For the rear of a gripper's spring pusher we need a removable closure, 1,000 a year.

It sits in a 20 mm bore, between a shoulder and a retaining ring 4 mm behind it. The bore ahead of the shoulder is 18 mm. A spring, 13 mm outside, bears on the closure 2 mm behind the shoulder with 11 to 15 N, and should stay central. A hollow steel hub, 10.5 mm outside and 7.5 mm inside, comes down within the spring and stops on the same surface at the end of each 5 mm stroke.

The room in front changes volume as the hub moves, up to 60 times a minute, and air trapped there would add to the spring force.

Shoulder and ring leave 4 mm, so this is a disc 4 mm thick and 19.9 mm across, an easy fit in the bore. I turn it from stainless 303 bar, since steel meets it at every stroke.

A recess 13.5 mm across and 2 deep takes the end of the spring and centres it with 0.25 mm a side. Its floor is also where the hub lands, on 2 mm of solid metal; the ring holds the disc at its rim.

A 4 mm hole through the middle vents the spring room. It is smaller than the hub's 7.5 mm inside, so the hub lands on metal all round and not on the hole's edge. All outer edges have 0.3 mm chamfers, which help the disc into its bore.

The part in CadQuery (millimetres):

```python
"""Pusher cap. Origin: the middle of its rear face."""

import cadquery as cq

PILOT_PLAY = 0.1  # play of the disc in its bore, on the diameter
EDGE = 0.3
PUSHER_CLIP_BORE = 20
PUSHER_CAP_T, SPRING_SEAT_D, SPRING_SEAT, VENT_D = 4, 13.5, 2, 4

rim = PUSHER_CLIP_BORE - PILOT_PLAY
result = (
    cq.Workplane("XY")
    .circle(rim / 2)
    .extrude(PUSHER_CAP_T)
    .faces(">Z")
    .workplane()
    .cboreHole(VENT_D, SPRING_SEAT_D, SPRING_SEAT)
    .faces("<Z or >Z")
    .edges()
    .chamfer(EDGE)
)
```
